We need the post on which a monitor arm's upper half turns. It is fixed in the elbow above and stands down in a socket of the lower arm.

All heights count from the elbow's lower face. Upward, the elbow has a bored seat, 30.00 mm across and 18 mm deep, with a flat floor and an M6 thread on the axis. An M6 × 20 cap screw, put in from below, holds the post against that floor. Downward, a bush of 30.1 mm bore guides the post from 4 to 16 mm, and a 30 mm sleeve from 27.5 to 42.5 mm. The socket ends at 44 mm. A 5 mm set screw with a 2.4 mm nylon tip comes in from the side at 22 mm. It sets the drag and must also keep the post from lifting out.

The post carries 92 N m of bending and turns by hand. 30,000 a year.

The screw must pass up through the post, so the post is hollow: a 22 mm bore with a 6 mm floor at the top, drilled 6.6 mm for the screw. The screw head sits on that floor and pulls the post home.

It is turned from C45 bar and zinc plated. The head is 30.04 mm across, a light press in the 30 mm seat, with a lead-in 1.5 mm long. The journal is 29.9 mm, running free in both bearings, and 42 mm long, so it stops 2 mm short of the socket's end.

A groove 6 mm wide and 26 mm across lies at 22 mm. The nylon tip rubs on its floor, and the 5 mm screw body stands between its sides and holds the post down. The wall there is only 2 mm, but the bush has already taken part of the moment. At the groove's upper edge 58 N m is left, and over 841 mm³ that is 69 MPa. The full journal sees 50 MPa.

CAD program (FreeCAD, mm):

```python
"""Elbow post. Origin at the elbow's lower face, the journal toward +z"""

import FreeCAD as App
import Part
from FreeCAD import Vector

POST_D, POST_L, GROOVE_D, GROOVE_W = 29.9, 42, 26, 6
FLANGE_T = 2
DRAG_Z = 20
POST_SEAT_D, POST_HEAD_L, POST_BORE, INTERFERENCE = 30, 18, 22, 0.04
POST_FLOOR_T = 6
POST_HOLE = 6.6

GROOVE_Z = FLANGE_T + DRAG_Z  # from the post's shoulder


def post_skin():
    """The journal with the drag screw's groove, measured from its shoulder."""
    r, g = POST_D / 2, GROOVE_W / 2
    return [(r, GROOVE_Z - g), (GROOVE_D / 2, GROOVE_Z - g), (GROOVE_D / 2, GROOVE_Z + g), (r, GROOVE_Z + g), (r, POST_L - 1)]


POST_TIGHT = POST_SEAT_D + INTERFERENCE

r, journal = POST_TIGHT / 2, POST_D / 2
profile = [(r, -0.6), (journal, 0), *post_skin(), (journal - 1, POST_L), (0, POST_L), (0, -POST_HEAD_L), (r - 0.5, -POST_HEAD_L), (r, 1.5 - POST_HEAD_L)]
wire = Part.makePolygon([Vector(x, 0, z) for x, z in profile + profile[:1]])
post = Part.Face(wire).revolve(Vector(0, 0, 0), Vector(0, 0, 1), 360)

bore = Part.makeCylinder(POST_BORE / 2, POST_L + POST_HEAD_L - POST_FLOOR_T, Vector(0, 0, POST_FLOOR_T - POST_HEAD_L))
hole = Part.makeCylinder(POST_HOLE / 2, POST_L + POST_HEAD_L, Vector(0, 0, -POST_HEAD_L))
post = post.cut(bore).cut(hole)

result = post
Part.show(result)
```
